Four bearers along a router's bed carry its table. This is the left outer one, which also holds the fittings along the table's edge. Lengths are from its front end, heights from its underside.

- Stands on seven cross members, 100 mm wide, at 415 mm and every 545 mm on to 3,685. Plates join the bearers' ends at 0 and 3,755.
- Welded pads on top carry the table; their undersides are at 120.
- Left face, M5: edge strip at 20, 220, 920, 1,720, 2,320 and 2,920, height 90; outfeed table at 3,040 and 3,700, height 55; tool setter at 80 and locating pins at 470, 1,570 and 2,670, each by two screws 29 either side, height 73.
- Leads cross to these fittings in 16 mm bushes at 155, 545, 1,645 and 2,745, height 43.
- A 110 kg panel may be set down on the front end.
- 200 a year.

The front end is the weak place, because it overhangs the first cross member by 415 - 50 = 365 mm. Taking 465 mm to be safe, a 1,100 N panel on the tip makes 510 N m. An 80 × 120 × 6 tube in S235 (I = 4.06 × 10⁶ mm⁴ with its rounded corners) then sees 7.5 MPa and sinks 0.04 mm, which a router table can bear.

The tube is sawn to 3,755 mm. Everything else is holes, drilled in a jig before welding: sixteen M5 threads in the left wall only, where 6 mm gives seven turns, and four 16 mm holes through both walls for the leads. Running the leads straight across keeps them out of the chips on the outside.

A closed tube suits the job better than a channel here. It resists the twist from fittings that hang on one side, and it gives a flat top for the pads.

CAD program (OpenSCAD, mm):

```openscad
// Left bearer, in the machine's axes: its front end is at y = -1820, its underside at z = 685, and its left face looks toward -x.

$fn = 96;
eps = 0.1;

function both(size) = [-size, size];

function row(count, pitch, middle = 0) =
    [for (k = [0 : count - 1]) middle + (k - (count - 1) / 2) * pitch];

function grid(us, vs) = [for (u = us, v = vs) [u, v]];

function ears(middles, half, z) = [for (y = middles, s = both(half)) [y + s, z]];

WALL = 8;
TUBE_WALL = 6;
BEARER_Y = [-1820, 1935];
BEARER_Z = [685, 805];
BEARER_W = 80;
PIN_Z = 758;
PIN_EARS = 29;
SIDE_PIN_Y = row(3, 1100, -250);
SETTER_Y = -1740;
SKIRT_HOLES = grid([-1800, -1600, -900, -100, 500, 1100], [775]);
OUTFEED_HOLES = grid([1220, 1880], [740]);
LEFT_WAYS = grid([for (y = concat([SETTER_Y], SIDE_PIN_Y)) y + 75], [728]);
WAY_D = 16;
TAP_D = 5;

LEFT_HOLES = concat(SKIRT_HOLES, ears(concat(SIDE_PIN_Y, [SETTER_Y]), PIN_EARS, PIN_Z));

module rounded_rect(u, v, radius) {
    offset(r = radius) offset(delta = -radius)
        translate([u[0], v[0]]) square([u[1] - u[0], v[1] - v[0]]);
}

// Cold-formed hollow section to EN 10219, along y.
module box_tube(span, u, v, wall = WALL) {
    translate([0, span[1], 0]) rotate([90, 0, 0])
        linear_extrude(span[1] - span[0])
            difference() {
                rounded_rect(u, v, 2 * wall);
                rounded_rect([u[0] + wall, u[1] - wall], [v[0] + wall, v[1] - wall], wall);
            }
}

// Holes at (y, z), from the left face toward +x.
module drill(places, diameter, depth) {
    for (p = places)
        translate([-BEARER_W / 2 - eps, p[0], p[1]]) rotate([0, 90, 0])
            cylinder(d = diameter, h = depth + eps);
}

// A thread right through a wall.
module tap(places, size, depth = WALL) {
    drill(places, size, depth);
}

difference() {
    box_tube(BEARER_Y, both(BEARER_W / 2), BEARER_Z, TUBE_WALL);
    tap(concat(LEFT_HOLES, OUTFEED_HOLES), TAP_D);
    drill(LEFT_WAYS, WAY_D, BEARER_W + eps);
}
```
